On the roof of a robot cell, a hood has to cover the opening through which all leads rise, and hold their sockets. Datum is the opening's centre, on the flat roof. The opening is 290 mm across, with a round notch of 60 mm centred at y = -155.

On the +y side go eight sockets in a row, with M20 bulkhead threads, 28 mm flanges and sealed shells that reach 50 mm inward from the hood's outer face; these should not hang over the opening. Four shorter sockets, sealed likewise, and a breather of the same thread go on the -y side. Three hoses or leads enter from -x and four from +x, through grommets for 20.5 mm holes. Neighbours leave 500 mm in x and 460 mm in y. Plugs are pulled by hand. No live part may be reached from any side. The hood is earthed by a 6 mm² lead to an M6 weld stud on its top, at x = 160, y = 160. 25 a year.

I fold the hood from one 2 mm DC01 blank, laser-cut with all its holes: six bends and no tooling of its own.

Inside it measures 380 by 390 mm. In y, the 50 mm shells then end 147 mm from the centre, just short of the opening's edge at 145, and the notch, which reaches 185, is covered. In x, eight sockets at 44 mm pitch take 336 mm over their flanges and leave 16 mm between them for fingers. The height of 80 mm leaves room above and below the 20.5 mm holes, which are centred at 42 mm.

The two socket walls end in 28 mm feet with four screw holes, so the pull of a plug goes straight into the roof. The end walls stop 0.5 mm above it, so that the feet seat first. Cut edges are broken against chafing, and the hood is powder-coated. The earth stud, which the model leaves out, is welded on before that, and its thread and flange are masked, since the coat would insulate the lug. From below, a hand can reach in through the opening; there the sockets' sealed shells keep it off live parts.

The model, in build123d:

```python
"""Connector hood."""

from collections import namedtuple
from build123d import *

Bore = namedtuple("Bore", "kind at along d depth through", defaults=(False,))  # kind: drill, sunk, flat, ream or tap
DOWN = (0, 0, -1)
NORTH = (0, 1, 0)
SOUTH = (0, -1, 0)
G18, G14 = 9.73, 13.16  # ISO 228 G1/8 and G1/4
PITCH = {3: 0.5, 4: 0.7, 5: 0.8, 6: 1, 8: 1.25, G18: 0.907, 10: 1.5, 12: 1.75, G14: 1.337}  # ISO 261 coarse
TAP_DRILL = {3: 2.5, 4: 3.3, 5: 4.2, 6: 5, 8: 6.8, G18: 8.8, 10: 8.5, 12: 10.2}
CLEAR = {3: 3.4, 4: 4.5, 5: 5.5, 6: 6.6, 8: 9, 10: 11, 12: 13.5}  # ISO 273 medium
TAP_RUNOUT, REAM_RUNOUT = 3, 1  # pitches past the tap; mm past the reamer
LEAD_IN, MOUTH = 0.5, 0.3  # chamfers on seats and spigots, and on reamed holes
EDGE_BREAK = 0.3  # on cut edges that a hand or a lead meets


def ream_drill(d):
    return round(d - (0.2 if d <= 13 else 0.5), 1)


HOOD_LENGTH, HOOD_WIDTH, HOOD_H, HOOD_T, HOOD_R, HOOD_FOOT, HOOD_GAP, HOOD_RELIEF = 380, 390, 80, 2, 2, 28, 0.5, 1
HOOD_SCREW_X, HOOD_SCREW_OUT = (-178, 178), 19
HOOD_SCREWS = [(x, j * (HOOD_WIDTH / 2 + HOOD_SCREW_OUT)) for j in (-1, 1) for x in HOOD_SCREW_X]
SOCKET_HOLE = 20.5
SOCKET_Z = 42
SOCKET_PITCH = 44
DRIVE_SOCKET_X = [SOCKET_PITCH * (k - 3.5) for k in range(8)]
SIGNAL_SOCKET_X, VENT_X = [k * SOCKET_PITCH for k in (-2, -3, 1, 2)], -SOCKET_PITCH
ENTRY_Y = {-1: (-50, -90, -122), 1: (-60, -110, 5, 35)}


def block(x, y, z, mode=Mode.ADD):
    with Locations((sum(x) / 2, sum(y) / 2, sum(z) / 2)):
        Box(abs(x[1] - x[0]), abs(y[1] - y[0]), abs(z[1] - z[0]), mode=mode)


def peg(d, at, along, length, mode=Mode.ADD):
    with Locations(Plane(at, z_dir=along)):
        Cylinder(d / 2, length, align=(Align.CENTER, Align.CENTER, Align.MIN), mode=mode)


def slab(sketch, z0, z1, mode=Mode.ADD, plane=Plane.XY):
    extrude(plane.offset(z0) * sketch, z1 - z0, dir=plane.z_dir, mode=mode)


def mouth(d, at, along, size):
    with Locations(Plane(at, z_dir=along)):
        Cone(d / 2 + size, d / 2, size, align=(Align.CENTER, Align.CENTER, Align.MIN), mode=Mode.SUBTRACT)


def drilled(holes):
    for h in holes:
        peg(h.d, h.at, h.along, h.depth, Mode.SUBTRACT)
        if h.kind == "tap" and not h.through:
            peg(TAP_DRILL[h.d], h.at, h.along, h.depth + TAP_RUNOUT * PITCH[h.d], Mode.SUBTRACT)
        if h.kind == "ream" and not h.through:
            peg(ream_drill(h.d) if h.d > 6 else h.d, h.at, h.along, h.depth + REAM_RUNOUT, Mode.SUBTRACT)
        if h.kind in ("ream", "sunk"):
            mouth(h.d, h.at, h.along, MOUTH if h.kind == "ream" else LEAD_IN)


def border(faces):
    """The edges along both sides of a band of faces."""
    edges = [edge for face in faces for edge in face.edges()]
    return [edge for edge in edges if edges.count(edge) == 1]


def rounded(corners):
    """A polygon of (x, y, corner radius)."""
    with BuildSketch() as outline:
        Polygon(*[c[:2] for c in corners], align=None)
        for x, y, r in corners:
            if r:
                fillet(outline.vertices().sort_by_distance((x, y, 0))[0], r)
    return outline.sketch


def hood_section(width, foot):
    """The top with two walls, which end in feet or just clear of the roof."""
    w, t, r = width / 2, HOOD_T, HOOD_R
    end = [(w, 0, r + t), (w + foot, 0, 0), (w + foot, t, 0), (w + t, t, r)] if foot else [(w, HOOD_GAP, 0), (w + t, HOOD_GAP, 0)]
    side = [(w, HOOD_H - t, r), *end, (w + t, HOOD_H, r + t)]
    return rounded(side + [(-x, z, f) for x, z, f in side[::-1]])


x, y, t = HOOD_LENGTH / 2, HOOD_WIDTH / 2, HOOD_T
sides, ends, relief = hood_section(HOOD_WIDTH, HOOD_FOOT), hood_section(HOOD_LENGTH, 0), HOOD_R + HOOD_RELIEF
with BuildPart() as part:
    slab(sides, HOOD_GAP - x, x - HOOD_GAP, plane=Plane.YZ)
    slab(ends, HOOD_GAP - y, y - HOOD_GAP, plane=Plane.XZ)
    block((-x - t, x + t), (-y - t, y + t), (HOOD_H - t - relief, HOOD_H), Mode.SUBTRACT)
    slab(sides, relief - x, x - relief, plane=Plane.YZ)
    slab(ends, relief - y, y - relief, plane=Plane.XZ)
    rim = [face for face in part.faces() if 2 * face.area < t * face.outer_wire().length]
    chamfer(border(rim), EDGE_BREAK)
    drilled([Bore("drill", (*p, t), DOWN, CLEAR[6], t, True) for p in HOOD_SCREWS])
    drilled([Bore("drill", (at_x, y, SOCKET_Z), NORTH, SOCKET_HOLE, t, True) for at_x in DRIVE_SOCKET_X])
    drilled([Bore("drill", (at_x, -y, SOCKET_Z), SOUTH, SOCKET_HOLE, t, True) for at_x in (*SIGNAL_SOCKET_X, VENT_X)])
    drilled([Bore("drill", (i * x, at_y, SOCKET_Z), (i, 0, 0), SOCKET_HOLE, t, True) for i, row in ENTRY_Y.items() for at_y in row])

result = part.part
```
